The rear shield of a servo motor carries the rear bearing, the resolver and both cable connectors. z runs back from its front joint face; y is up.

- Front: centred in an 84 mm bore; O-ring of 1 mm cord.
- Bearing: 35 x 11 mm, z 31 to 42, free to slide, 134 N; wave washer in 2 mm behind it.
- Resolver: 36.8 mm rim seated at z 47, turnable; clamp with three M3 on a 46 mm circle at 30°, 150°, 270°, at z 50.
- Connectors: on a flat at y 49.5, centres x -17, z 14 and x 17, z 34; four M3 each on a 22.6 mm square; leads pass inside.
- Winding: potted, 78 mm across, to z -4.2, inside the shield's pilot.
- Winding plugs: radius 29, at 60° and 90°, to z 12.
- Four M5 tie screws at x ±24, y ±38.8, heads at z 50; 7.6 kN each when hot, on 10 mm washers.
- Cover: 74.9 mm pilot; four M4 on an 87 mm circle at ±30°, ±150°.
- Earth terminal: M4.
- 90 mm wide at most; IP54; 12,000 a year.

Bearing hub, wiring room and connector pad are one gravity die casting in A356. A separate pad would need another seal, and the corners are too thick for pressure casting. The casting must be hardened to T6: the tie screws' washers press on it with 140 MPa, and A356 yields at about 100 MPa as cast, 190 MPa in T6.

A 9.5 mm web carries a 47 mm hub, braced by three ribs. Two taper from 8.4 to 6.5 mm; the third, at 150°, is the earth screw's boss and tapers from 10.2 to 8.4 mm. A curved window in the web, 9.5 mm wide at its narrowest, lets the winding's plugs through. Small bosses thicken the wall at the tie holes.

The bearing seat is 35.02 mm, which lets the outer ring slide. It runs on to z 44 for the wave washer and ends at a 29 mm shoulder. The resolver's seat has 0.04 mm of play, so the resolver can be turned to zero. Pilot and bearing seat are finished in one chucking to share an axis.

Leads enter by two 12 mm holes in the pad. The connector threads are blind, which keeps water out. A raised boss, machined bare, takes the earth screw. The pad's overhanging edges have three M4 threads a side.

CAD program (build123d, mm):

```python
"""Rear shield."""

from functools import cache
from math import cos, radians, sin, tan
from build123d import *

REAR_AT = 149
REAR_END = 199
REAR_L = REAR_END - REAR_AT
SHIELD_STOCK = 1
LONG_DRAFT = 0.75
DRAFT = 1.5
CORE_DRAFT = 1.7
LEAD = 0.4  # lead-in chamfers
PITCH = {3: 0.5, 4: 0.7, 5: 0.8}
TAP_DRILL = {3: 2.5, 4: 3.3, 5: 4.2}
MOUTH = 0.6  # a hole's countersink is so much wider than the hole
FLANGE = 89
AXIS_H = FLANGE / 2
REGISTER_D = 84
REGISTER_PLAY = 0.04
PILOT_L = 5.5
GLAND_AT = 2.4
GLAND_W = 1.4
GLAND_DEPTH = 0.75
TIE_X = 24
TIE_Y = 38.8
TIE_HOLE = 5.5
FULL_W, FULL_SIDE_R, FULL_RELIEF, FULL_RELIEF_R, EDGE_R = 89, 8, 5.5, 3, 1.5
REAR_BAR_W, REAR_SIDE_H = 60, 63
PAD_W, PAD_TOP, EAR_ROOT, EAR_TIP = 73.6, 49.5, 40.8, 42.6
EAR_HOLE_X, EAR_HOLES_AT, EAR_THREAD, EAR_DEPTH = 33, (3.8, 33.5, 46.2), 4, 9.5
WEB_T, ROOM_D, TIE_BOSS_R, PILOT_BORE = 8.5, 76, 8.5, 79
HUB_D, HUB_RELIEF_D, RIB_T, RIB_END, RIBS_AT = 47, 38.4, 6, 40, (30, 150, 270)
WINDOW_R, WINDOW_W, WINDOW_FROM, WINDOW_ARC = 30.5, 11, 56, 42
REAR_BEARING_AT = 180
REAR_OD = 35
REAR_W = 11
REAR_SLIDE = 0.02
WAVE_ROOM = 2
REAR_SHOULDER_D = 29
EARTH_AT = 150
EARTH_R = 32.5
EARTH_TOP = 42
EARTH_BOSS_D = 10
EARTH_THREAD = 4
EARTH_DEPTH = 8.5
RESOLVER_D = 36.8
RESOLVER_SEAT = 3
RESOLVER_PLAY = 0.04
CLAMP_R = 23
CLAMP_THREAD, CLAMP_DEPTH, CLAMP_BOSS_D = 3, 7, 7
COVER_PILOT_D = 75
COVER_SEAT = 3
COVER_CIRCLE = 87
COVER_SCREWS_AT = (30, 150, 210, 330)
COVER_THREAD = 4
COVER_DEPTH = 9.5
SOCKET_X = 17
POWER_AT = 163
SIGNAL_AT = 183
BASE_SCREWS = 22.6
BASE_THREAD = 3
BASE_DEPTH = 5.8
WIRE_HOLE_X, WIRE_HOLE_D, WIRE_HOLE_TO = 14, 12, 29.5  # the leads' plugs pass through


def polar(r, angle):
    return r * cos(radians(angle)), r * sin(radians(angle))


def drop(length, angle):
    return length * tan(radians(angle))


TIES = [(i * TIE_X, j * TIE_Y) for i in (1, -1) for j in (1, -1)]
COVER_SCREWS = [polar(COVER_CIRCLE / 2, a) for a in COVER_SCREWS_AT]
CLAMP_SCREWS = [polar(CLAMP_R, a) for a in RIBS_AT]
EARTH = polar(EARTH_R, EARTH_AT)
BASE_HOLES = [(i * BASE_SCREWS / 2, j * BASE_SCREWS / 2) for i in (1, -1) for j in (1, -1)]
SOCKETS = [(-SOCKET_X, POWER_AT - REAR_AT), (SOCKET_X, SIGNAL_AT - REAR_AT)]
PAD_SCREWS = [(x + u, z + v) for x, z in SOCKETS for u, v in BASE_HOLES]
WIRE_HOLES = [(x * WIRE_HOLE_X / SOCKET_X, z) for x, z in SOCKETS]
EAR_HOLES = [(i * EAR_HOLE_X, z) for i in (1, -1) for z in EAR_HOLES_AT]


def corner_arcs(points):
    """For each corner (u, v) or (u, v, radius): its point, or the start, middle and end of its rounding."""
    arcs = []
    for before, corner, after in zip(points[-1:] + points[:-1], points, points[1:] + points[:1]):
        tip = Vector(corner[:2])
        back, ahead = (Vector(before[:2]) - tip).normalized(), (Vector(after[:2]) - tip).normalized()
        half = radians(back.get_angle(ahead) / 2)
        arcs.append([tip + back * corner[2] / tan(half), tip + (back + ahead).normalized() * corner[2] * (1 / sin(half) - 1),
                     tip + ahead * corner[2] / tan(half)] if corner[2:] else [tip])
    return arcs


def outline(points, plane=Plane.XY):
    """A closed sketch through corners (u, v) or (u, v, radius)."""
    arcs = corner_arcs(points)
    with BuildSketch() as sketch:
        with BuildLine():
            for arc, following in zip(arcs, arcs[1:] + arcs[:1]):
                if len(arc) == 3:
                    ThreePointArc(*arc)
                Line(arc[-1], following[0])
        make_face()
    face = sketch.sketch.face()
    return plane * (face if face.normal_at().Z > 0 else -face)


def half_section(points):
    """The sketch of a round piece, from corners (r, z)."""
    return outline(points, Plane.XZ)


def inset(points, by):
    """The corners of an anticlockwise outline, moved inward."""
    moved = []
    for before, corner, after in zip(points[-1:] + points[:-1], points, points[1:] + points[:1]):
        tip = Vector(corner[:2])
        a, b = (way.normalized().rotate(Axis.Z, 90) for way in (tip - Vector(before[:2]), Vector(after[:2]) - tip))
        tip += (a + b) * by / (1 + a.dot(b))
        moved.append((tip.X, tip.Y, *corner[2:]))
    return moved


def drafted(points, start, end, angle):
    """The two sections of an outline that narrows by its draft from z = start to z = end."""
    return [outline(inset(points, drop(abs(z - start), angle)), Plane.XY.offset(z)) for z in (start, end)]


def both_sides(right):
    return right + [(-p[0], *p[1:]) for p in reversed(right)]


def drill_depth(thread, depth):
    return depth + 3 * PITCH[thread]


def tapped_hole(thread, depth):
    """A countersunk, tapped hole that runs down from z = 0."""
    r, core, bottom = thread / 2, TAP_DRILL[thread] / 2, drill_depth(thread, depth)
    with BuildPart() as hole:
        revolve(half_section([(0, 0), (r + MOUTH / 2, 0), (r, -MOUTH / 2), (r, -depth), (core, -depth), (core, -bottom), (0, -bottom - drop(core, 20))]), Axis.Z)
    return hole.part


def pilot_cut(register, face, way):
    """What is turned away to leave a pilot with its O-ring groove on the joint face at z = face; way is 1 if it points back."""
    r, floor, far = (register - REGISTER_PLAY) / 2, register / 2 - GLAND_DEPTH, FLANGE
    corners = [(far, 0), (r, 0), (r, GLAND_AT), (floor, GLAND_AT), (floor, GLAND_AT + GLAND_W), (r, GLAND_AT + GLAND_W),
               (r, PILOT_L - LEAD), (r - LEAD, PILOT_L), (0, PILOT_L), (0, 2 * PILOT_L), (far, 2 * PILOT_L)]
    return half_section([(u, face + way * v) for u, v in corners])


def full_corners(bar_w, side_h, top):
    """The corners of the shield's cross-shaped outline; top gives those above the upper relief."""
    bar, side = bar_w / 2, side_h / 2
    relief = [(FULL_W / 2, side, FULL_SIDE_R), (bar + FULL_RELIEF, side, FULL_RELIEF_R), (bar, side + FULL_RELIEF, FULL_RELIEF_R)]
    return both_sides([(bar, -AXIS_H, EDGE_R)] + [(u, -v, r) for u, v, r in reversed(relief)] + relief + top)


SEAT_FROM = REAR_BEARING_AT - REAR_AT - 2  # the rear bearing's seat, in the rear shield
SEAT_TO = REAR_BEARING_AT - REAR_AT + REAR_W + WAVE_ROOM
SEAT_MOUTH_D = HUB_RELIEF_D - 2 * drop(SEAT_FROM, CORE_DRAFT)


def room_section(z, shrink):
    """The room round the hub: round, with a boss at each tie screw. No screw hole opens into it from outside."""
    with BuildSketch() as room:
        Circle(ROOM_D / 2 - shrink)
        with Locations(TIES):
            Circle(TIE_BOSS_R + shrink, mode=Mode.SUBTRACT)
    return Plane.XY.offset(z) * room.sketch


@cache
def rear_shield_casting():
    stock = SHIELD_STOCK
    front, back, pilot = -PILOT_L - stock, REAR_L + stock, REGISTER_D / 2 + stock
    pad_top, depth = PAD_TOP + drop(REAR_L, LONG_DRAFT) + stock, REAR_L + stock - WEB_T
    corners = full_corners(REAR_BAR_W, REAR_SIDE_H, [(REAR_BAR_W / 2, EAR_ROOT, 1), (PAD_W / 2, EAR_TIP, EDGE_R), (PAD_W / 2, pad_top, EDGE_R)])
    spread, standing = drop(depth, DRAFT), (Align.CENTER, Align.CENTER, Align.MIN)
    with BuildPart() as core:
        loft([room_section(back, 0), room_section(WEB_T, spread)], ruled=True)
        with Locations((0, 0, WEB_T)):  # hub, with bosses for the resolver clamp
            Cone(HUB_D / 2 + spread, HUB_D / 2, depth, align=standing, mode=Mode.SUBTRACT)
            with PolarLocations(CLAMP_R, len(RIBS_AT), RIBS_AT[0]):
                Cone(CLAMP_BOSS_D / 2 + spread, CLAMP_BOSS_D / 2, depth, rotation=(0, 0, 180), align=standing, mode=Mode.SUBTRACT)
        with BuildSketch(Plane.XY.offset(WEB_T)):  # ribs from the hub to the wall
            with Locations([Rot(Z=a) * Pos(WINDOW_R + 2) for a in RIBS_AT]):
                Rectangle(ROOM_D / 4, RIB_T + 2 * drop(RIB_END, CORE_DRAFT))
        extrude(amount=RIB_END - WEB_T, taper=CORE_DRAFT, mode=Mode.SUBTRACT)
        with BuildSketch(Plane.XY.offset(WEB_T)):  # boss for the earth screw
            with Locations(Rot(Z=EARTH_AT) * Pos(EARTH_R)):
                SlotOverall(2.2 * EARTH_BOSS_D, EARTH_BOSS_D - 2 + 2 * drop(EARTH_TOP, DRAFT))
        extrude(amount=EARTH_TOP + stock - WEB_T, taper=DRAFT, mode=Mode.SUBTRACT)
    with BuildPart() as casting:
        loft(drafted(corners, -stock, back, LONG_DRAFT), ruled=True)
        revolve(half_section([(PILOT_BORE / 2, front), (pilot, front), (pilot + 0.3, 0), (PILOT_BORE / 2 - 0.3, 0)]), Axis.Z)
        add(core.part, mode=Mode.SUBTRACT)
        seat = REAR_OD / 2 - stock  # the hub is cast shut at its end, where the riser stands
        revolve(half_section([(0, -stock), (HUB_RELIEF_D / 2, -stock), (SEAT_MOUTH_D / 2, SEAT_FROM - 2.5), (seat, SEAT_FROM - 1),
                              (seat - 0.7, SEAT_TO - stock, 1.5), (0, SEAT_TO - stock)]), Axis.Z, mode=Mode.SUBTRACT)
        with BuildSketch(Plane.XY.offset(WEB_T)):  # window for the winding's two plugs
            SlotArc(CenterArc((0, 0), WINDOW_R, WINDOW_FROM, WINDOW_ARC, mode=Mode.PRIVATE), WINDOW_W)
        extrude(amount=-WEB_T - stock, taper=3 * DRAFT, mode=Mode.SUBTRACT)
    return casting.part


seat, nest, mouth = (REAR_OD + REAR_SLIDE) / 2, (RESOLVER_D + RESOLVER_PLAY) / 2, SEAT_MOUTH_D / 2
pad = Plane(origin=(0, PAD_TOP, 0), x_dir=(1, 0, 0), z_dir=(0, 1, 0))
with BuildPart() as shield:
    add(rear_shield_casting())
    revolve(pilot_cut(REGISTER_D, 0, -1), Axis.Z, mode=Mode.SUBTRACT)
    # bearing seat, shoulder, resolver seat and rear face
    revolve(half_section([(0, SEAT_FROM - 3), (mouth, SEAT_FROM - 3), (mouth, SEAT_FROM - 2), (seat, SEAT_FROM), (seat, SEAT_TO), (REAR_SHOULDER_D / 2, SEAT_TO),
                          (REAR_SHOULDER_D / 2, REAR_L - RESOLVER_SEAT), (nest, REAR_L - RESOLVER_SEAT), (nest, REAR_L - LEAD), (nest + LEAD, REAR_L),
                          (FLANGE, REAR_L), (FLANGE, REAR_L + 2), (0, REAR_L + 2)]), Axis.Z, mode=Mode.SUBTRACT)
    # lands on the four bosses centre the cover
    with BuildSketch(Plane.XY.offset(REAR_L)):
        Circle(COVER_PILOT_D / 2)
        Circle(WINDOW_R, mode=Mode.SUBTRACT)
    extrude(amount=-COVER_SEAT, mode=Mode.SUBTRACT)
    with Locations((*EARTH, EARTH_TOP)):
        Cylinder(EARTH_BOSS_D / 2, 2 * SHIELD_STOCK, align=(Align.CENTER, Align.CENTER, Align.MIN), mode=Mode.SUBTRACT)
        add(tapped_hole(EARTH_THREAD, EARTH_DEPTH), mode=Mode.SUBTRACT)
    with Locations(TIES):
        Hole(TIE_HOLE / 2)
    with Locations([(x, y, REAR_L) for x, y in COVER_SCREWS]):
        add(tapped_hole(COVER_THREAD, COVER_DEPTH), mode=Mode.SUBTRACT)
    with Locations([(x, y, REAR_L) for x, y in CLAMP_SCREWS]):
        add(tapped_hole(CLAMP_THREAD, CLAMP_DEPTH), mode=Mode.SUBTRACT)
    # connector pad
    split(bisect_by=pad, keep=Keep.BOTTOM)
    with Locations(pad):
        with Locations([(x, -z) for x, z in WIRE_HOLES]):
            CounterSinkHole(WIRE_HOLE_D / 2, (WIRE_HOLE_D + MOUTH) / 2, PAD_TOP - WIRE_HOLE_TO, 90)
        with Locations([(x, -z) for x, z in PAD_SCREWS]):
            add(tapped_hole(BASE_THREAD, BASE_DEPTH), mode=Mode.SUBTRACT)
        with Locations([(x, -z) for x, z in EAR_HOLES]):
            add(tapped_hole(EAR_THREAD, EAR_DEPTH), mode=Mode.SUBTRACT)

result = shield.part
```
